Your block keeps a robot's wheel axle from turning or pulling out. The axle is 16 mm thick with a flat 6.5 mm from its centre, 9.3 mm wide. It lies in a bored carrier, with the flat facing an open notch 38 mm high.

From the axle's centreline: four M5 threads in the notch's floor, 13 mm above and below, in two rows 10 mm apart along the axle. The floor is 1.5 mm lower than the flat. The carrier's inboard face is 5 mm beyond the inner row. The tyre begins 7 mm beyond the outer row, and a 10 mm bit holder must pass it. The notch is 23 mm deep above the flat, and the screw heads, 5 mm high, should stay inside.

The motor turns the axle with up to 18 N m in either direction. Dusty, dry; 600 a year.

A plain bar does this job: 6061, sawn to length from flat stock, drilled with four 5.5 mm holes and anodised.

Tightened to about 3 N m, each M5 screw pulls with 3 kN, so 12 kN press on the flat. To turn, the axle would have to tip over the flat's edge, 4.66 mm off centre. That takes 12 × 4.66 = 56 N m, three times the motor's peak.

The same force bends the bar between its screws with about 64 N m. At 20 mm wide and 10 mm thick it sees 192 MPa, which 6061-T6 bears; at 8 mm it would be 300 MPa and yield.

The bar is 37 mm long, so it has 0.5 mm to each wall of the notch and settles on the axle only. With 5 mm heads it fills 15 of the 23 mm depth. Its 20 mm width gives each row of screws 5 mm to the edge.

CAD program (build123d, mm):

```python
"""Axle clamp. X runs outward along the axle, with the carrier's inboard face at X = -12. Z runs up from the axle's centreline.

Y = 0 is the middle of the bar's thickness, 11.5 mm from that centreline when the bar lies on the flat.
"""

from build123d import *

CLEAR = {2.5: 2.9, 3: 3.4, 4: 4.5, 5: 5.5, 6: 6.6}  # clearance holes, ISO 273 medium
CARRIER_IN = 12
CLAMP_THICK = 10
CLAMP_HEIGHT = 37
CLAMP_WIDTH = 20
CLAMP_X = CLAMP_WIDTH / 2 - CARRIER_IN  # inboard, so that a 10 mm bit holder passes the tyre
CLAMP_SCREWS = [(CLAMP_X + x, z) for x in (-5, 5) for z in (-13, 13)]


def circles(points, diameter, plane=Plane.XY):
    with BuildSketch(plane) as pattern:
        with Locations(*points):
            Circle(diameter / 2)
    return pattern.sketch


with BuildPart() as clamp:
    with Locations((CLAMP_X, 0, 0)):
        Box(CLAMP_WIDTH, CLAMP_THICK, CLAMP_HEIGHT)
    extrude(circles(CLAMP_SCREWS, CLEAR[5], Plane.XZ), CLAMP_THICK, both=True, mode=Mode.SUBTRACT)

result = clamp.part
```
